An appliance's control panel shows two digits and two signal lamps through a black cover sheet. This clear part closes the openings against splashes.

Positions are from the centre of the display; heights from the panel frame's front face, on which the cover sheet is glued.
- Cover sheet: 1.2 mm thick, with an opening of 34 × 24 mm over the digits and two of 4.2 mm, 12 mm left and right, 19.5 mm down.
- Frame: openings of 36.6 × 26.6 mm and 4.2 mm in the same places. It can be recessed to suit.
- Display face: 1 mm below the frame's front.
- Lamps: 3 mm, round-headed, tips 0.2 mm above the frame's front.
- Finger-smooth outside, with no ledge that holds dirt.
- 50,000 a year.

Three separate panes would mean three small parts to glue. One moulding covers all three openings, in clear polycarbonate, which stands knocks.

A plate of 43 × 42 mm and 1 mm thick lies in a recess of the frame, between it and the cover sheet. It overlaps the display opening by 3.2 mm on both sides and at the top, enough for a glue line. Its back just meets the display's face.

Three raised patches stand 1.2 mm high on the plate and end flush with the cover sheet, so a cloth wipes straight across. They are 0.2 mm smaller than the openings, which lets the sheet drop over them.

The lamps' tips would hit a flat plate. Two round hollows of 1.75 mm radius in the back give them 0.25 mm of air and still leave 0.75 mm of plastic in front.

The model, in FreeCAD:

```python
"""Window. Its plate is bonded between frame and cover sheet (the fascia), and its patches lie flush in the sheet; the lamps nest in it from behind.

The frame's front face is z = 0, and the display's centre lies at y = 30.5, not at the origin.
"""

import FreeCAD as App
import Part
from FreeCAD import Vector

FASCIA_T = 1.2
DISPLAY_Y = 30.5
WINDOW = (34, 24)
LAMP_X, LAMP_Y, LAMP_D, LAMP_HOLE, LAMP_TIP = 12, 11, 3, 4.2, 0.2
PANE = (43, 42)
PANE_Y = 26
PANE_T = 1


def rounded_plate(width, height, thickness, y, z, radius):
    """A plate centred on (0, y), its underside at z, with rounded corners."""
    plate = Part.makeBox(width, height, thickness, Vector(-width / 2, y - height / 2, z))
    corners = [e for e in plate.Edges if abs(e.tangentAt(e.FirstParameter).z) > 0.5]
    return plate.makeFillet(radius, corners)


def sights(play):
    """The clear patches over digits and lamps."""
    display = rounded_plate(WINDOW[0] - play, WINDOW[1] - play, FASCIA_T, DISPLAY_Y, 0, 0.5)
    return [display] + [
        Part.makeCylinder((LAMP_HOLE - play) / 2, FASCIA_T, Vector(x, LAMP_Y, 0))
        for x in (-LAMP_X, LAMP_X)
    ]


lamps = [
    Part.makeSphere(LAMP_D / 2 + 0.25, Vector(x, LAMP_Y, LAMP_TIP - LAMP_D / 2))
    for x in (-LAMP_X, LAMP_X)
]

window = rounded_plate(PANE[0], PANE[1], PANE_T, PANE_Y, -PANE_T, 2)
window = window.multiFuse(sights(0.2)).cut(lamps)

result = window
Part.show(result)
```
